Two of these plates join a heavy caster's axle to the crown above it, one at each side of its twin wheels. A cart has four, so 240 a year.

Take the axle's centre as datum:
- The crown's flat underside is 133 mm above. It reaches from 170 mm ahead of the axle to 35 mm behind. The legs hang from it with their inner faces 214 mm apart.
- The swivel axis is 90 mm ahead.
- The axle is 39.97 mm in diameter. Its 50 mm hexagon head clamps one leg and a 68 mm washer the other.
- On the head's side, a 50 x 20 mm stop is welded on, its centre 35 mm above the axle.

Each leg carries up to 16 kN upward. When the loaded caster swings, it also takes about 1.7 kN sideways at the axle. The floor is 125 mm below the axle.

The axle trails the swivel by 90 mm, so the leg has to lean forward as it rises. I draw an eye of 42 mm radius round the axle and run straight flanks from it to a top edge 185 mm long, which reaches from 160 mm ahead of the axle to 25 mm behind. That long edge gives the weld a good lever, and it stays 10 mm inside the crown at both ends for a fillet.

The eye is 84 mm across, so the whole 68 mm washer bears on it. The bore is 40.4 mm: the slack lets the axle pass both legs even after welding has moved them a little.

S355 plate of 12.7 mm is laser-cut. The axle presses on its bore with 32 MPa. Sideways, 1.7 kN x 133 mm bends the top with about 45 MPa, so the leg is stiff as well as strong.

The part in CadQuery (millimetres):

```python
"""Fork leg. Its origin is the axle."""

import math
import cadquery as cq

SIDES = (-1, 1)  # the front flank, then the back one
STOUT_T = 12.7
HEAVY_T = 19.05
TRAIL = 90
CASTER_D = 250
CASTER_AXLE_D = 40
CROWN_TOP = 277
CROWN_FRONT = 80
CROWN_BACK = 125
LEG_R = 42
LEG_INSET = 10

top = CROWN_TOP - HEAVY_T - CASTER_D / 2
corners = [(LEG_INSET - CROWN_FRONT - TRAIL, top), (CROWN_BACK - LEG_INSET - TRAIL, top)]
angles = [math.atan2(y, x) - s * math.acos(LEG_R / math.hypot(x, y)) for (x, y), s in zip(corners, SIDES)]
touches = [(LEG_R * math.cos(a), LEG_R * math.sin(a)) for a in angles]

leg = (
    cq.Workplane("XY")
    .moveTo(*touches[0])
    .threePointArc((0, -LEG_R), touches[1])
    .lineTo(*corners[1])
    .lineTo(*corners[0])
    .close()
    .moveTo(0, 0)
    .circle(CASTER_AXLE_D / 2 + 0.2)
    .extrude(STOUT_T)
)

result = leg
```
